- Needed: 1,000 a year, one for each screw jack, to join its lifting screw to a guided platform.
- Datum: the screw's upper shoulder, on the lift axis; mm, up positive.
- Screw: shoulder Ø30 with its thread groove running out through the face; then a plain Ø17.6 neck up to 14 and an M20x1.5 thread up to 28.5.
- Platform: flat underside, four M10 bolts on a 67 circle.
- Below, with the jack lowered: a Ø48 bronze stop face touches at 0, and a Ø68 cap lies at −9. Bolt heads must clear them.
- Load: 25 kN, pushing or pulling, plus 77 Nm about the axis in either direction. The joint to the screw must not work loose.
- Dry hall, light dust.

Two jobs shape the piece: a broad face for the platform and a long grip on the screw. It is C45, turned from bar, drilled and oiled.

The Ø88 flange is 12 mm thick. In pull, the bolts act 14.5 mm outside the hub, so bending there is 25,000 × 14.5 over a section of π × 38 × 12²/6, about 127 MPa. The four 11 mm holes are chamfered.

The hub, Ø38 and 18 mm high, lifts the flange so that bolt heads have 27 mm above the cap. It also gives the set screws their thread.

The M20x1.5 thread runs right through, and the plate is tightened against the screw's shoulder. Friction there fades when the jack pulls, so two M8 cup-point screws, 90° apart and 10 mm up, bite into the plain neck. They are estimated to hold about 100 Nm, still to be tested.

The part in CadQuery (millimetres):

```python
"""Top plate."""

import cadquery as cq

EDGE = 0.5  # chamfer of turned edges
PLATE_SET_M = 8
STUB_M = 20
PLATE_D, PLATE_T, PLATE_HUB_D, PLATE_HUB_H = 88, 12, 38, 18
PLATE_HOLE_D = 11
PLATE_PCD = 67
PLATE_SET_Z, PLATE_SET_ANGLES = 10, (-45, 45)  # they lock the plate, once it is screwed on with 100 Nm
PLATE_H = PLATE_HUB_H + PLATE_T

hub = cq.Workplane("XY").circle(PLATE_HUB_D / 2).extrude(PLATE_HUB_H).faces("<Z").edges().chamfer(EDGE)
plate = (
    cq.Workplane("XY", origin=(0, 0, PLATE_HUB_H))
    .circle(PLATE_D / 2)
    .extrude(PLATE_T)
    .edges("%CIRCLE")
    .chamfer(EDGE)
    .union(hub)
)
plate = plate.cut(cq.Workplane("XY").circle(STUB_M / 2).extrude(PLATE_H))
plate = plate.faces(">Z").edges(cq.selectors.RadiusNthSelector(0)).chamfer(EDGE)
plate = (
    plate.faces(">Z")
    .workplane(origin=(0, 0, PLATE_H))
    .polarArray(PLATE_PCD / 2, 0, 360, 4)
    .cskHole(PLATE_HOLE_D, PLATE_HOLE_D + 2 * EDGE, 90)
)

set_hole = cq.Workplane("YZ", origin=(0, 0, PLATE_SET_Z)).circle(PLATE_SET_M / 2).extrude(PLATE_HUB_D)
for angle in PLATE_SET_ANGLES:
    plate = plate.cut(set_hole.rotate((0, 0, 0), (0, 0, 1), angle))

result = plate
```
